The wheel of a delivery robot is driven by a reducer that must not carry its weight. This piece joins the two and turns in its own bearings. Distances run inboard from the face on which the wheel's rim sits.

- Rim: web 8.5 mm thick, blind bore 30 mm wide and 5 mm deep, five M6 x 16 screws on a 47 mm circle, put in from outside.
- Lip seal for a 30 mm track, from 9 to 16 mm.
- Two 6005 bearings (25 x 47 x 12), from 17 to 29 and from 37 to 49 mm, with a loose spacer between.
- Reducer shaft: 14 mm with a 5 x 5 x 40 key centred at 30 mm, its shoulder at 54 mm.
- Load: 820 N at 14 mm, 410 N sideways at the tread, 80 mm from the axis, and 56 N m at peak.
- 1600 a year, indoors.

Everything here must run true to one line, so it is a turned piece in C45, with bearing seats, seal track and bore cut in one chucking.

From the inboard end, the 25 mm seat carries both bearings. A circlip groove holds them against the step up to the 30 mm seal track. Then comes a 62 mm flange, 8 mm thick, tapped for the five screws, and a 4 mm spigot that centres the rim. The body ends 1 mm short of the reducer's shoulder, so no end load reaches the gears.

The 14 mm bore goes right through, and its keyway can be broached. Weight and side load bend the 25 mm seat with 40 N m, or 29 MPa. At 56 N m it sees 20 MPa in shear, and two to three times that in the keyway's corners. The key carries 8000 N over about 35 x 2 mm, roughly 115 MPa, which C45 takes unhardened.

The model, in FreeCAD:

```python
"""Axle. z runs outboard from its inboard end; the rim sits on the face at z = 53. The AT_ values are distances from the robot's middle."""

import math
import FreeCAD as App
import Part
from FreeCAD import Vector

TRACK = 420
WHEEL_W = 45
RIM_WEB = 8.5
WHEEL_PCD = 47
AT_AXLE = 171
AT_WHEEL_BEARINGS = (175, 195)
AT_WHEEL = (TRACK - WHEEL_W) / 2


def circle_of(pcd, count, first=0):
    return [(pcd / 2 * math.cos(a), pcd / 2 * math.sin(a)) for a in (math.radians(first + 360 * k / count) for k in range(count))]


WHEEL_SCREWS = circle_of(WHEEL_PCD, 5)


def stepped(z, *steps, bore=False, edge=0.5):
    """The contour (r, z) of a turned piece from z on, by steps (diameter, up to z), with its outer edges chamfered."""
    out, points = -1 if bore else 1, []
    for k, (d, end) in enumerate(steps):
        for at, other, way in ((z, k - 1, 1), (end, k + 1, -1)):
            proud = not 0 <= other < len(steps) or out * (d - steps[other][0]) > 2
            points += [(d / 2 - out * edge, at), (d / 2, at + way * edge)][::way] if proud and edge else [(d / 2, at)]
        z = end
    return points


def turned(outside, inside):
    """Revolves the half section between two contours about z."""
    points = [Vector(r, 0, z) for r, z in outside + inside[::-1]]
    section = Part.Face(Part.makePolygon(points + points[:1]))
    return section.revolve(Vector(0, 0, 0), Vector(0, 0, 1), 360)


def rods(d, places, z0, z1):
    """Round bars along z: bosses when added, holes when subtracted."""
    return [Part.makeCylinder(d / 2, z1 - z0, Vector(x, y, z0)) for x, y in places]


AXLE_FACE, AXLE_FLANGE_T = AT_WHEEL + WHEEL_W - RIM_WEB - AT_AXLE, 8
AXLE_OUT = stepped(0, (25.01, AT_WHEEL_BEARINGS[1] + 12 - AT_AXLE), (30, AXLE_FACE - AXLE_FLANGE_T), (62, AXLE_FACE), (29.96, AXLE_FACE + 4))
AXLE_IN = stepped(0, (14, AXLE_FACE + 4), bore=True)
AXLE_GROOVE = (23.9, AT_WHEEL_BEARINGS[0] - AT_AXLE - 1.3, 1.3)  # DIN 471 25 x 1.2: diameter, from, width
AXLE_KEYWAY = (5, 9.3)  # DIN 6885 for a 14 mm shaft: width, depth from the axis

axle = turned(AXLE_OUT, AXLE_IN)

groove_at = Vector(0, 0, AXLE_GROOVE[1])
groove = Part.makeCylinder(15, AXLE_GROOVE[2], groove_at).cut(Part.makeCylinder(AXLE_GROOVE[0] / 2, AXLE_GROOVE[2], groove_at))
axle = axle.cut(groove)

keyway = Part.makeBox(AXLE_KEYWAY[1], AXLE_KEYWAY[0], AXLE_FACE + 4, Vector(0, -AXLE_KEYWAY[0] / 2, 0))
axle = axle.cut(keyway)

for hole in rods(6, WHEEL_SCREWS, AXLE_FACE - AXLE_FLANGE_T, AXLE_FACE):
    axle = axle.cut(hole)

result = axle
Part.show(result)
```
